A drive motor for a seabed vehicle sits dry inside an aluminium can. The can's rear end needs a removable closure that also brings the cable in.

- Can: 139.7 mm outside. From its end, the bore is 130 mm for 15 mm, then narrows to a smooth 128 mm from 18 to 45 mm deep.
- Four holes for M5 countersunk screws pass the can's wall, 8 mm from its end, at 90°.
- Outside pressure is 1.0 MPa, and the joint is opened for service.
- A cable socket has an M16 × 1.5 thread 16 mm long and seals on a flat face. A vacuum-test plug has an M10 × 1 thread and seals likewise.
- An M4 earth screw is needed on the dry side.
- Spare leads coil behind the closure.
- Two a year, in sea water.

I turn the cap from aluminium 6061-T6 and anodise it against the sea. A 10 mm rim as wide as the can takes the sea's thrust, about 12.9 kN on the 128 mm bore. The screws only keep the cap in place.

The spigot reaches 40 mm in. Two grooves, 122.4 mm at the root, put 3.5 mm O-rings in the smooth bore and squeeze them 20 %. Spigot and grooves are cut in one chucking, so they run true.

The floor is 16 mm thick, to match the socket's thread. Over the 100 mm hollow behind it, pressure gives about 12 MPa before the ports are counted. The hollow leaves room for the leads.

M16 and M10 ports lie 25 mm either side of centre, and a blind M4 hole takes the earth. Anodising insulates, so this hole and a 10 mm seat round it are masked and stay bare. Four radial M5 holes meet the can's screws. Two 4 mm notches under the rim take levers, because the O-rings hold the cap in.

CAD program (build123d, mm):

```python
"""End cap."""

import math
from collections import namedtuple
from build123d import *

Round = namedtuple("Round", "outside bore grooves", defaults=((), ()))  # (radius, z) profiles; grooves: (root diameter, from, to)


def polar(radius, degrees, centre=(0, 0)):
    return (centre[0] + radius * math.cos(math.radians(degrees)), centre[1] + radius * math.sin(math.radians(degrees)))


def circle(pitch_d, count, first=0):
    return [polar(pitch_d / 2, first + 360 * k / count) for k in range(count)]


def stepped(start, *steps, edge=0.5, bore=False):
    """A turned profile from (diameter, end) steps, with a chamfer on each edge that stands out."""
    way, points, radii = -1 if bore else 1, [], [d / 2 for d, _ in steps]
    for k, (d, end) in enumerate(steps):
        r, rise = d / 2, [way * (radii[k] - radii[j]) if 0 <= j < len(steps) else 1e3 for j in (k - 1, k + 1)]
        a, b = (min(edge, v) for v in rise)
        points += [(r - way * a, start), (r, start + a)] if a > 0 else [(r, start)]
        points += [(r, end - b), (r - way * b, end)] if b > 0 else [(r, end)]
        start = end
    return [p for p, q in zip(points, [(-1, 0)] + points) if math.dist(p, q) > 1e-6]


PLATE = 10
CAN_D = 139.7
CAN_INSIDE = 127
CAN_BORE = 128
CAN_MOUTH = 130
CAN_WALL = (CAN_D - CAN_INSIDE) / 2
SPIGOT_L = 40
MOUTH_L = 16
CAN_SCREW_Z = 8
CAN_SCREWS = 4
GLAND_W = 4.7
GLAND_ROOT = 122.4
GLANDS = (21, 30)
SOCKET_THREAD, VENT_THREAD, CAP_SOCKET, CAP_VENT, CAP_T = (16, 1.5), (10, 1), (25, 0), (-25, 0), 16
PRY_X, PRY_W = CAN_MOUTH / 2 + 0.2, 4  # two notches in the end cap's rim take a lever each
END_CAP = Round(
    stepped(-PLATE, (CAN_D, 0), (CAN_MOUTH - 0.2, MOUTH_L - 2), (CAN_BORE - 0.1, SPIGOT_L), edge=1),
    [(0, CAP_T - PLATE), (50, CAP_T - PLATE), (50, SPIGOT_L - 0.8), (50.8, SPIGOT_L)],
    [(GLAND_ROOT, g, g + GLAND_W) for g in GLANDS])
CAP_EARTH = (-20, 30)


def groove_depth(shape, root, z):
    """The radius of the face that a groove is cut into."""
    faces = [a[0] for line in (shape.outside, shape.bore) for a, b in zip(line, line[1:]) if a[1] <= z <= b[1]]
    return min(faces, key=lambda r: abs(r - root / 2))


def turned(shape):
    """A revolved profile with its grooves."""
    bore = list(shape.bore) or [(0, shape.outside[-1][1])]
    floor = [(0, shape.outside[0][1])] if bore[0][0] == 0 else []
    with BuildPart() as part:
        with BuildSketch(Plane.XZ):
            Polygon(*shape.outside, *bore[::-1], *floor, align=None)
            for root, start, end in shape.grooves:
                with Locations((root / 2, start)):
                    outer = groove_depth(shape, root, (start + end) / 2) > root / 2
                    Rectangle(6, end - start, align=(Align.MIN if outer else Align.MAX, Align.MIN), mode=Mode.SUBTRACT)
        revolve(axis=Axis.Z)
    return part.part


def holes(d, depth, mouths, way):
    """Plain or tapped holes, to be subtracted."""
    return [Solid.make_cylinder(d / 2, depth, Plane(mouth, z_dir=way)) for mouth in mouths]


def blind(thread, depth, mouths, way):
    """Blind tapped holes: the thread, and the core drill three pitches deeper."""
    pitch = PITCHES[thread]
    return holes(thread, depth, mouths, way) + holes(CORES[thread], depth + 3 * pitch, mouths, way)


PITCHES = {3: 0.5, 4: 0.7, 5: 0.8, 6: 1, 8: 1.25, 10: 1.5, 12: 1.75}
CORES = {3: 2.5, 4: 3.3, 5: 4.2, 6: 5, 8: 6.8, 10: 8.5, 12: 10.2}
CAN_WAYS = circle(2, CAN_SCREWS)  # the radial screws' directions
CAN_THREAD = 9
LID_THREAD = 9

with BuildPart() as cap:
    add(turned(END_CAP))
    with PolarLocations(PRY_X, 2):
        Box(CAN_WALL, CAN_D, PRY_W, align=(Align.MIN, Align.CENTER, Align.MAX), mode=Mode.SUBTRACT)
    for (d, _), place in ((SOCKET_THREAD, CAP_SOCKET), (VENT_THREAD, CAP_VENT)):
        add(holes(d, CAP_T, [(*place, -PLATE)], (0, 0, 1)), mode=Mode.SUBTRACT)
    add(blind(4, LID_THREAD, [(*CAP_EARTH, CAP_T - PLATE)], (0, 0, -1)), mode=Mode.SUBTRACT)
    for u, v in CAN_WAYS:
        add(blind(5, CAN_THREAD, [(u * CAN_MOUTH / 2, v * CAN_MOUTH / 2, CAN_SCREW_Z)], (-u, -v, 0)), mode=Mode.SUBTRACT)

result = cap.part
```
